- Leads wires through the middle of a robot joint, and turns an encoder ring with the joint's output.
- All z values in mm run from the front mouth of the steel output flange's bore.
- Flange: bore 18.00, z 0 to 29, ending in a flat face. The part must stay fixed in it.
- Rubber seal for a 19 mm shaft, z 35.5 to 39.5. It runs round the part at up to 3,000 rpm.
- Motor shaft and its ring, bore 20, surround it from z 39.8 to 119.6 without touching.
- Encoder ring, bore 18.03: front face at z 120.1, rear end at 136.5, set screw at 133.5.
- A grommet for a 15 mm bore plugs into the front end.
- Gear grease lies outside at the front; the wires inside stay dry.
- Hardly any torque.
- Make 180 a year.

The grommet wants a 15 mm bore and the seal a 19 mm outside, so the wall is 2 mm. Drawn 6061-T6 tube brings the bore with it, and only the outside is turned. The piece is 136.5 mm long.

The seal's lip rubs at π × 0.019 m × 50 /s = 3 m/s. Bare aluminium would wear, so the tube is hard anodised.

The front end is fixed twice. A stretch of 9.5 mm is 0.04 mm oversize and presses into the flange, which centres the tube. The stretch ahead of it is 0.08 mm undersize and takes adhesive. The step up to 19 mm stops on the flange's end face and so sets the depth.

At the rear the tube steps down to 18 mm at z 120.1. The encoder ring seats on that shoulder, so its air gap needs no setting. Between the two, 0.5 mm remains all round inside the motor shaft.

CAD program (FreeCAD, mm):

```python
"""Large cable tube."""

import FreeCAD as App
import Part
from FreeCAD import Vector

TUBE_Z = -3  # where the cable tube begins in the torque flange
BRAKE_SEAT = 5
EAR_T = 2
POST_H = 20
READER_T, READ_GAP, RING_T, RING_HUB_H = 3, 0.6, 1.8, 11  # the reader under the board; its air gap, which may be 0.3 to 0.9; the output ring, and its hub above the board
PRESS = 0.04
BOND = 0.08


class Joint:
    """One size of joint. Its z runs back from the housing's front face, which lies 3 mm behind the front mouth of the flange's bore: the brief's z values are 3 more."""

    def __init__(self, gear_end, pilot_end, stator_len, tube):
        self.pilot_end = pilot_end
        self.tube = tube
        self.shield_z = gear_end + 1
        self.shield_end = self.shield_z + 3
        self.stator_z = self.shield_end + 1
        self.stator_end = self.stator_z + stator_len
        self.brake_z = self.stator_end + 6
        self.carrier_end = self.brake_z + BRAKE_SEAT
        self.board_z = self.carrier_end + EAR_T + POST_H
        self.ring_z = self.board_z - READER_T - READ_GAP
        self.tube_end = self.tube - 1
        self.tube_bore = self.tube - 4


LARGE = Joint(gear_end=54.5, pilot_end=26, stator_len=30, tube=19)


def turned(outside, inside):
    """Revolves rows (diameter, z) about z."""
    points = [Vector(d / 2, 0, z) for d, z in (*outside, *inside[::-1])]
    profile = Part.Face(Part.makePolygon(points + points[:1]))
    return profile.revolve(Vector(0, 0, 0), Vector(0, 0, 1), 360)


def cable_tube_rows(j):
    """Its first stretch is bonded in the torque flange, and the next pressed up to a shoulder; the output encoder ring seats on the other shoulder."""
    d, seat, end = j.tube_end, j.ring_z - RING_T, j.board_z + RING_HUB_H
    return ([(d - 0.6, TUBE_Z), (d - BOND, TUBE_Z + 0.5), (d - BOND, j.pilot_end - 10), (d + PRESS, j.pilot_end - 9.5), (d + PRESS, j.pilot_end), (j.tube, j.pilot_end),
             (j.tube, seat - 0.5), (j.tube - 0.3, seat), (d, seat), (d, end - 0.3), (d - 0.6, end)], [(j.tube_bore, TUBE_Z), (j.tube_bore, end)])


j = LARGE

result = turned(*cable_tube_rows(j))
Part.show(result)
```
